This hub carries the friction disc of a holding brake on a servo motor's shaft: it passes up to 0.6 N m to the shaft, lets the disc slide freely along it, and turns at up to 5,000 rpm in a place that must stay free of oil. From the shaft's 11.6 mm shoulder, the seat is 9.97 mm across with a key 3 mm wide and 10 mm long that rises to radius 6.2 mm; the disc, 37 mm across, lies from 8.3 to 11.35 mm, just behind a fixed plate with a 24 mm bore, and a brake plate with a 13 mm bore follows at 11.35 mm. The disc's toothed hole clears the hub's teeth by 0.05 mm all round, and flares by 0.4 mm more over the 0.4 mm nearest the shoulder. The disc is pushed on blind from the free end and may lie 0.5 mm off centre; 20,000 hubs are needed a year.

Twelve teeth and a keyway would be slow to cut, but a press forms both at once, so the hub is sintered steel with only its bore reamed. It is blackened and left dry, to keep oil off the lining.

The teeth run from 16.4 to 19 mm. At 0.6 N m they share about 68 N. The keyway lies under one of them, where the metal is thickest. The wall at its corner is still only about 1.6 mm, and 1.1 mm at the tapered end, so the 10 mm bore slips over the seat and is bonded; a press fit would put that corner in tension.

At 10.7 mm long, the hub stops 0.65 mm short of the brake plate. Over the last 0.6 mm, tips, flanks and roots narrow by up to 0.5 mm, to catch a disc that lies off centre; the disc's flare then takes it over the 0.15 mm step where the full teeth begin. The full teeth reach 1.8 mm into the disc and, past its flare, bear on 1.4 mm of it.

CAD program (CadQuery, mm):

```python
"""Brake hub."""

import math
import cadquery as cq

KEY_W = 3
KEY_HUB = 1.4
KEY_PLAY = 0.06
SPLINES = 12
SPLINE_ROOT_D = 16.4
SPLINE_TIP_D = 19
SPLINE_ROOT_W = 2.6
SPLINE_TIP_W = 1.6
HUB_LAND = 0.15
HUB_TAPER = 0.5
HUB_TAPER_L = 0.6
HUB_L = 10.7
HUB_BORE = 10
HUB_CHAMFER = 0.5


def polar(radius, angle):
    return radius * math.cos(math.radians(angle)), radius * math.sin(math.radians(angle))


def turned_by(points, angle):
    c, s = polar(1, angle)
    return [(x * c - y * s, x * s + y * c) for x, y in points]


def spline_outline(play=0.0):
    root, tip = SPLINE_ROOT_D / 2 + play, SPLINE_TIP_D / 2 + play
    foot, head = SPLINE_ROOT_W / 2 + play, SPLINE_TIP_W / 2 + play
    tooth = [(math.sqrt(root**2 - foot**2), -foot), (tip, -head), (tip, head), (math.sqrt(root**2 - foot**2), foot)]
    points = [p for k in range(SPLINES) for p in turned_by(tooth, 360 * k / SPLINES)]
    return cq.Sketch().polygon(points + points[:1]).vertices().fillet(0.3).reset()


def hub_body():
    taper = (
        cq.Workplane("XY", origin=(0, 0, HUB_L - HUB_TAPER_L))
        .placeSketch(
            spline_outline(-HUB_LAND),
            spline_outline(-HUB_TAPER).moved(cq.Location(cq.Vector(0, 0, HUB_TAPER_L))),
        )
        .loft(ruled=True)
    )
    return cq.Workplane("XY").placeSketch(spline_outline()).extrude(HUB_L - HUB_TAPER_L).union(taper)


def hub_keyway():
    return (
        cq.Workplane("XY")
        .box(HUB_BORE / 2 + KEY_HUB, KEY_W + KEY_PLAY, HUB_L, centered=(False, True, False))
        .edges("|Z")
        .fillet(0.15)
    )


def hub_bore():
    return (
        cq.Workplane("XZ")
        .polyline([
            (0, 0),
            (HUB_BORE / 2 + HUB_CHAMFER, 0),
            (HUB_BORE / 2, HUB_CHAMFER),
            (HUB_BORE / 2, HUB_L),
            (0, HUB_L),
        ])
        .close()
        .revolve(360, (0, 0, 0), (0, 1, 0))
    )


result = hub_body().cut(hub_bore()).cut(hub_keyway())
```
